Anchor for a removable motor mount in the foam tail of a light aircraft. Datum: the tail's rear face, on the motor's axis; distances run forward, in mm.

1. The mount has a stub of 5 diameter with a flat facing down, 1.9 from the axis. The stub is 13.5 long, with 0.5° of draft.
2. The first 2.5 must stay free for the motor screws' heads.
3. An M2 x 6 cap screw, head 3.8, comes from below at 7.5 and threads into the stub. It should have 4 of thread there.
4. The foam has a slot 7.9 wide with a round top about the axis, open downward; below the axis each side flares by 1.1°. The foam ends about 16 forward. Beside the slot it ends about 8 below the axis at 2.5 forward, and lower further on.
5. Motor torque is 0.022 N m. Thrust is taken by the mount's plate, not here.
6. The socket stays in the foam for good while motors are changed.
7. Yearly need: 3,000.

Foam can't hold a screw, so this insert gives the mount a hard bore and the foam a large glued face. I injection-mould it in glass-filled nylon, with a 0.5 degree draft inside and out.

The socket is 12 mm long and 7.8 mm wide, leaving a thin glue line in the slot. Two skirts run down to 7 mm below the axis. They raise the glued face to about (12.3 + 14) x 12 = 315 mm² and are glued to the slot's sides, so the motor's torque can't turn the socket. The skirts don't follow the slot's flare: at their lower edges the gap is about 0.2 mm a side at the mouth and 0.3 mm at the front end, so the soft foam must be pressed against them until the glue holds. They also shield the screw's head between them.

The bore is 5.25 mm with its own flat at 1.95 mm. The screw pulls the stub down on that flat, which takes out the play and clocks the motor. The head's seat lies 3.9 mm below the axis, so the screw has 4 mm in the stub. A cone at the mouth guides the stub in.

CAD program (FreeCAD, mm):

```python
"""Mount socket. The origin is on the motor's axis at the motor's base, 1.5 behind the tail's rear face; z points aft and y down."""

import math

import FreeCAD as App
import Part
from FreeCAD import Vector

MOUNT_T, HEAD_ROOM = 1.5, (2.5, 11)  # in the foam, for the motor screws' heads: depth, width
STUB_D = 5
STUB_PLAY = 0.25
LOCK_AT = 7.5
STUB_FLAT, FLAT_PLAY = 1.9, 0.05  # from the axis; the flat clocks the motor, and the screw draws it tight
SOCKET_L, SOCKET_W, SOCKET_SKIRT, SOCKET_WALL = 12, 7.8, 7, 1.2
TAPER = math.tan(math.radians(0.5))


def stub_section(diameter, flat, z):
    r = diameter / 2
    x = math.sqrt(r**2 - flat**2)
    left, right = Vector(-x, flat, z), Vector(x, flat, z)
    return Part.Wire([
        Part.Arc(left, Vector(0, -r, z), right).toShape(),
        Part.LineSegment(right, left).toShape(),
    ])


def socket_section(inset, z):
    """The socket's outline with its two skirts, drawn in by inset."""
    half = SOCKET_W / 2 - inset
    end = SOCKET_SKIRT - inset
    inner = SOCKET_W / 2 - SOCKET_WALL + inset
    r = 0.5 + inset
    cx, cy = inner - r, SOCKET_W / 2 + 0.5  # centre of the round at the skirt's root
    mid = r * math.sqrt(0.5)

    def line(x1, y1, x2, y2):
        return Part.LineSegment(Vector(x1, y1, z), Vector(x2, y2, z)).toShape()

    def arc(x1, y1, x2, y2, x3, y3):
        return Part.Arc(Vector(x1, y1, z), Vector(x2, y2, z), Vector(x3, y3, z)).toShape()

    return Part.Wire([
        arc(-half, 0, 0, -half, half, 0),
        line(half, 0, half, end),
        line(half, end, inner, end),
        line(inner, end, inner, cy),
        arc(inner, cy, cx + mid, cy - mid, cx, cy - r),
        line(cx, cy - r, -cx, cy - r),
        arc(-cx, cy - r, -cx - mid, cy - mid, -inner, cy),
        line(-inner, cy, -inner, end),
        line(-inner, end, -half, end),
        line(-half, end, -half, 0),
    ])


def lock_plane():
    """The seat of the mount screw's head, under the socket."""
    return Vector(0, SOCKET_W / 2, -MOUNT_T - LOCK_AT), Vector(0, 1, 0)


def socket_blank():
    """Its bore follows the stub; two skirts lengthen the glued faces and guard the screw's head."""
    mouth = -MOUNT_T - HEAD_ROOM[0]
    body = Part.makeLoft([
        socket_section(0, mouth),
        socket_section(SOCKET_L * TAPER, mouth - SOCKET_L),
    ], True, True)

    diameter, flat = STUB_D + STUB_PLAY, STUB_FLAT + FLAT_PLAY
    depth = HEAD_ROOM[0] + SOCKET_L
    inset = depth * TAPER
    bore = Part.makeLoft([
        stub_section(diameter, flat, -MOUNT_T),
        stub_section(diameter - 2 * inset, flat - inset, -MOUNT_T - depth),
    ], True, True)

    lead_in = Part.makeCone(STUB_FLAT - 0.1, STUB_D / 2 + 0.5, 1.2, Vector(0, 0, mouth - 1.2))
    return body.cut(bore).cut(lead_in)


seat, normal = lock_plane()
socket = socket_blank().cut(Part.makeCylinder(1.1, SOCKET_W / 2, seat, normal * -1))

result = socket
Part.show(result)
```
